A ceiling vehicle of 145 kg hangs from this 3,000 mm track and runs along it at 1.5 m/s. Heights count from the track's underside. Wheels 28 mm wide run at height 20, centred 25 mm either side of the middle, with up to 0.61 kN on one. Guide rollers run on two edges 80 mm apart at height 10, and on two faces 8 mm apart at height 142. Their carriers reach up to height 157. A sprung roller pushes up on the underside with 0.3 kN.

Hanger plates lie at height 180, at the middle and 1,200 mm either side, each with two M8 screws 40 mm apart across the track. A stop at each end takes 1.1 kN and is held by M10 screws on the centreline at heights 10 and 171. Clean room; 60 a year.

The rollers and wheels ask for a constant section: a flange, a thin web and a head. Extruded 6063-T6 gives all three in one piece, and each length then needs only sawing, drilling and tapping.

The flange is 80 × 20 mm. Two chambers of 25 × 8 mm lighten it and leave 6 mm skins above and below. Between them 18 mm stays solid, which gives the lower M10 end thread its metal.

The web is 8 mm thick. The head, 60 × 14 mm, starts at height 166, so it passes 9 mm over the roller carriers and takes the M8 hanger threads through its full thickness.

Strength does not set the height. The whole 1,422 N at the middle of a 1,200 mm span gives 427 N m, or about 3 MPa. Fillets of 4 mm join the web to flange and head, clear of the wheels, which start 11 mm from the middle.

CAD program (CadQuery, mm):

```python
"""Rail."""

import cadquery as cq

PITCH = {3: 0.5, 4: 0.7, 5: 0.8, 6: 1, 8: 1.25, 10: 1.5, 12: 1.75}  # ISO 261 coarse threads
RAIL_L = 3000
RAIL_H = 180
FLANGE_W, FLANGE_T, RAIL_WEB, HEAD_W, HEAD_T = 80, 20, 8, 60, 14
HANGERS = (-1200, 0, 1200)
HANGER_BOLT = 20
END_STOP_BOLTS = (FLANGE_T / 2, RAIL_H - 9)
SIDES = (1, -1)


def blind_threads(size, points, plane, depth):
    """Cutter for threaded holes that start on plane and run against its normal."""
    return (
        plane.pushPoints(points)
        .circle(size / 2)
        .extrude(-depth)
        .pushPoints(points)
        .circle((size - PITCH[size]) / 2)
        .extrude(-(depth + 3 * PITCH[size]))
    )


def rail_profile():
    a, w, h = FLANGE_W / 2, RAIL_WEB / 2, HEAD_W / 2
    half = [(a, 0), (a, FLANGE_T), (w, FLANGE_T), (w, RAIL_H - HEAD_T), (h, RAIL_H - HEAD_T), (h, RAIL_H)]
    body = (
        cq.Workplane("XZ")
        .workplane(offset=-RAIL_L / 2)
        .polyline([*half, *((-u, v) for u, v in half[::-1])])
        .close()
        .extrude(RAIL_L)
    )
    for u, radius in ((a, 1), (w, 4), (h, 2)):
        body = body.edges("|Y").filter(lambda e: abs(abs(e.Center().x) - u) < 0.01).fillet(radius)
    chambers = (
        cq.Workplane("XZ")
        .workplane(offset=-RAIL_L / 2)
        .pushPoints([(-21.5, FLANGE_T / 2), (21.5, FLANGE_T / 2)])
        .rect(25, 8)
        .extrude(RAIL_L)
        .edges("|Y")
        .fillet(2)
    )
    return body.cut(chambers)


rail = (
    rail_profile()
    .copyWorkplane(cq.Workplane("XY", origin=(0, 0, RAIL_H)))
    .pushPoints([(s * HANGER_BOLT, y) for y in HANGERS for s in SIDES])
    .hole(8, HEAD_T)
)

end_stop_threads = blind_threads(
    10, [(0, z) for z in END_STOP_BOLTS], cq.Workplane("XZ", origin=(0, -RAIL_L / 2, 0)), 23
)
rail = rail.cut(end_stop_threads).cut(end_stop_threads.mirror("XZ"))

result = rail
```
